- Carries air from a manifold to the top of a rotor duct on a drone.
- Datum: centre of the duct's top face, z up.
- Duct end: an upright spigot on the datum, 16.6 mm across at its foot and 10 mm high. The tube slips over it, and must be straight that far.
- Manifold end: a level spigot at z 47, pointing at the duct's axis. It ends 81.7 mm from that axis and tapers from 16.8 to 16.5 mm. Cover 10 to 12 mm of it.
- Flow 0.6 l/s, under 250 Pa of suction.
- Staff want to see from outside whether the line is clogged.
- Nothing else stands between the two ends.
- 40,000 a year.

Seeing a clog calls for a clear tube, and clear PC can be bent hot without cracking. Stock tube of 19 × 1 mm has a 17 mm bore, which slips over both spigots. The air runs at only 0.6 l/s / 227 mm² = 2.6 m/s. A smooth moulded bend would need a curved core or a seam. A sharp elbow would not: two straight cores can meet in its corner, which at this speed costs about 1.2 × ½ × 1.2 kg/m³ × (2.6 m/s)² = 5 Pa of the 250. At 40,000 a year it may be the cheaper part, so price both before tools are ordered. The part drawn here needs no mould: I cut the tube to length and bend it over a mandrel.

One bend turns it from upright to level. The rise is 47 mm and the lower spigot needs 10 mm of straight tube, so the radius can be 37 mm at most. I take 35 mm, which leaves 12 mm straight. A tighter bend would stretch the outer wall more than the present 9.5 / 35 = 27 %.

The level leg ends 93.2 mm from the duct's axis and so covers 11.5 mm of the manifold's spigot, enough for a glued joint. The lower end stays a plain slip fit.

The model, in CadQuery:

```python
"""Suction tube. z = 0 at the end over the duct's spigot; it runs toward -x."""

import math
import cadquery as cq

PITCH = 175  # between neighbouring rotor axes
HALF = PITCH / 2
ARM = HALF * math.sqrt(2)  # from the centre to a rotor axis
DECK_H = 2.5
ELBOW_Z = 44.5
TUBE_D, TUBE_WALL, TUBE_BEND, TUBE_START = 19, 1, 35, 30.5
TUBE_RISE = DECK_H + ELBOW_Z
TUBE_RUN = ARM - TUBE_START

path = (
    cq.Workplane("XZ")
    .lineTo(0, TUBE_RISE - TUBE_BEND)
    .tangentArcPoint((-TUBE_BEND, TUBE_RISE), relative=False)
    .lineTo(-TUBE_RUN, TUBE_RISE)
)
tube = (
    cq.Workplane("XY")
    .circle(TUBE_D / 2)
    .circle(TUBE_D / 2 - TUBE_WALL)
    .sweep(path)
)

result = tube
```
